Below an incubator's chamber sits a warmed box with its air pump and gas sensors. The box is open above and in front. This part closes it, to keep warmth in and stop condensation, and a technician takes it off through a hatch.

Datum in mm: x from the cabinet's centre, y back from its front face, z from the floor.

- The box runs from x = -190 to -10 and y = 80 to 470. Its side and rear walls end at z = 216, and the side walls start at y = 83.
- In front it has only a low lip, from z = 129 to 150, with M5 threads at x = -165 and -35, z = 141.
- The hatch in front spans x = ±200 and z = 127 to 219. The part goes in and out through it, straight along y, with the box in place.
- Only the front can be reached with a screwdriver.
- Inside: about 45 °C and 12 V at most.
- 1,000 a year.

Access from one side decides the shape: an angle that slides in over the box and is screwed only at the front.

It is 1.5 mm aluminium 5052, laser-cut and folded once. This grade bends without cracking and needs no coating here.

The top is 391.5 mm long and lies on the box's walls. Its upper face is at z = 217.5, which passes under the hatch's edge with 1.5 mm to spare. The front leg drops to z = 131 and closes the opening down over the lip. Two 5.5 mm holes there take the M5 screws.

At 184 mm the cover is 2 mm wider than the box at each side, so a small sideways error leaves no gap along the top. At each front corner a 3 mm slot stays open above the lip, 66 mm high, because the side walls start that far behind the front leg. The rear edge only rests on the wall. That is enough for a dust and heat cover, though it does not seal.

The model, in OpenSCAD:

```openscad
// Bay cover.

$fn = 96;

T = 1.5;
BOTTOM = 116;
FLOOR = BOTTOM + 2 * T;
FOOT_BAR_T = 10;
SKID_Z = FLOOR + FOOT_BAR_T;
SKID_REAR = 470;
BAY_LEFT = -190;
BAY_RIGHT = -10;
BAY_FRONT = 80;
BAY_REAR = SKID_REAR;
BAY_TOP = 216;
FORE = [90, 0, 0];

BAY_COVER_SCREWS = [for (x = [BAY_LEFT + 25, BAY_RIGHT - 25]) [x, BAY_FRONT - T, SKID_Z + 12]];

function arc(centre, r, start, end, steps = $fn / 4) =
    [for (i = [0:steps]) let (a = start + (end - start) * i / steps) centre + r * [cos(a), sin(a)]];

module holes(places, d, reach = 6) {
    for (place = places)
        translate(place) rotate(FORE) cylinder(d = d, h = 2 * reach, center = true);
}

// Side view of the sheet, y to the right and z up: the top, a square bend and the front.
module section(r = T) {
    bend = [BAY_FRONT + r, BAY_TOP - r];
    polygon(concat(
        [[BAY_REAR, BAY_TOP + T]],
        arc(bend, r + T, 90, 180),
        [[BAY_FRONT - T, SKID_Z + 2], [BAY_FRONT, SKID_Z + 2]],
        arc(bend, r, 180, 90),
        [[BAY_REAR, BAY_TOP]]
    ));
}

module cover() {
    difference() {
        translate([BAY_LEFT - 2, 0, 0])
            rotate([90, 0, 90])
                linear_extrude(BAY_RIGHT - BAY_LEFT + 4) section();
        holes(BAY_COVER_SCREWS, 5.5);
    }
}

cover();
```
